- Job: carries a drone's landing leg, and holds the pod tube that runs above the leg.
- Datum: the pod's axis, x outward, directly under the truss bolt.
- Pod: carbon tube, 28.6 mm outside, 1 mm wall, not to be drilled.
- Truss: two plates with 9.5 mm between them and an M3 bolt 23 mm above the pod's axis. They are cut away over 17.4 mm along the pod, from 4.7 mm below the bolt.
- Leg: ends in an M8 stud 10 mm long, its tip chamfered 1 mm, with a 15.5 mm shoulder, its edge chamfered 0.5 mm. Its seat's centre is at x = 1.5, 26 mm below the pod's axis; the foot splays outward at 17 degrees.
- A landing on one foot pushes 240 N up the leg.
- Yearly need: 240, used outdoors.

Pod, leg and truss meet at one place, so I make one milled 6061 piece that serves all three. A ring of 35 mm outside and 28.7 mm bore slides onto the pod. Its slit tab, 9.5 mm wide, stands between the truss plates, and their M3 bolt pulls it shut.

Below, a 16 mm wide boss ends in a seat cut at 17 degrees, square to the leg, so that the stud's shoulder lies flat, all but a 0.5 mm sliver at the outer edge. The M8 hole runs right through to the ring's bore. That leaves about 12 mm along the axis, and the 10 mm stud stops over 1 mm short of the tube.

The landing load passes round the pod through both sides of the ring. At 15.9 mm length and 3.2 mm wall, direct stress is under 3 MPa. Bending counts for more: each side takes 120 N at 15.9 mm from the load's line, at most 1.9 N m, which makes about 72 MPa. 6061-T6 yields at about 275 MPa, so the ring holds. The bolt, in double shear, sees about 24 MPa. Seat and thread are cut last, on an angle plate, and masked for anodising.

The part in CadQuery (millimetres):

```python
"""Leg hanger. Tab up; the boss below has a slanted seat and an M8 thread for the leg's stud."""

import math
import cadquery as cq

POD_Z = 359
TAB = 9.525  # width of every tab between the truss plates
SLIT, CLAMP_PLAY = 1, 0.1  # a clamp's slit, and the play with which it slides onto its tube before its screw is tightened
CLEAR = {2: 2.2, 3: 3.4, 4: 4.5}  # clearance holes by thread
CUTTER_R = 1.75  # smallest inside corner
POD_D = 28.575
POD_RING_D = 35
POD_BOLT = 23
HANGER_R = 320
HANGER_T = 15.875
HANGER_BOSS, HANGER_TAP = 16, 13
LEG_SPLAY = 17
LEG_TOP = (321.5, 333)


def slit_ring(bore, d, length, bolt, bolt_d, tab=TAB, extra=()):
    """A ring about x with a slit tab below it, drawn shut by a bolt along y. extra: further lugs, as (y, z, width, height)."""
    face = cq.Workplane("YZ")
    tab_h = bolt + bolt_d / 2 + 2.8
    ring = face.circle(d / 2).extrude(length / 2, both=True)
    for y, z, width, height in [(0, -tab_h / 2, tab, tab_h), *extra]:
        ring = ring.union(face.center(y, z).rect(width, height).extrude(length / 2, both=True))
    ring = (
        ring.edges("|X")
        .filter(lambda e: abs(math.hypot(e.Center().y, e.Center().z) - d / 2) < 0.01 and abs(e.Center().z) > 0.01)
        .fillet(CUTTER_R)
    )
    return (
        ring.cut(face.circle((bore + CLAMP_PLAY) / 2).extrude(length, both=True))
        .cut(face.center(0, -bolt).rect(SLIT, 2 * bolt).extrude(length, both=True))
        .cut(cq.Workplane("XZ", origin=(0, 0, -bolt)).circle(bolt_d / 2).extrude(tab / 2, both=True))
    )


LEG_WAY = cq.Vector(-math.sin(math.radians(LEG_SPLAY)), 0, math.cos(math.radians(LEG_SPLAY)))
LEG_SEAT = cq.Vector(LEG_TOP[0] - HANGER_R, 0, LEG_TOP[1] - POD_Z)

seat = cq.Workplane(cq.Plane(origin=LEG_SEAT, xDir=(0, 1, 0), normal=LEG_WAY))

hanger = (
    slit_ring(POD_D, POD_RING_D, HANGER_T, POD_BOLT, CLEAR[3], extra=[(0, 15, HANGER_BOSS, 30)])
    .rotate((0, 0, 0), (1, 0, 0), 180)
    .cut(seat.rect(60, 60).extrude(-20))
    .cut(seat.circle(8 / 2).extrude(HANGER_TAP + 3))
)

result = hanger
```
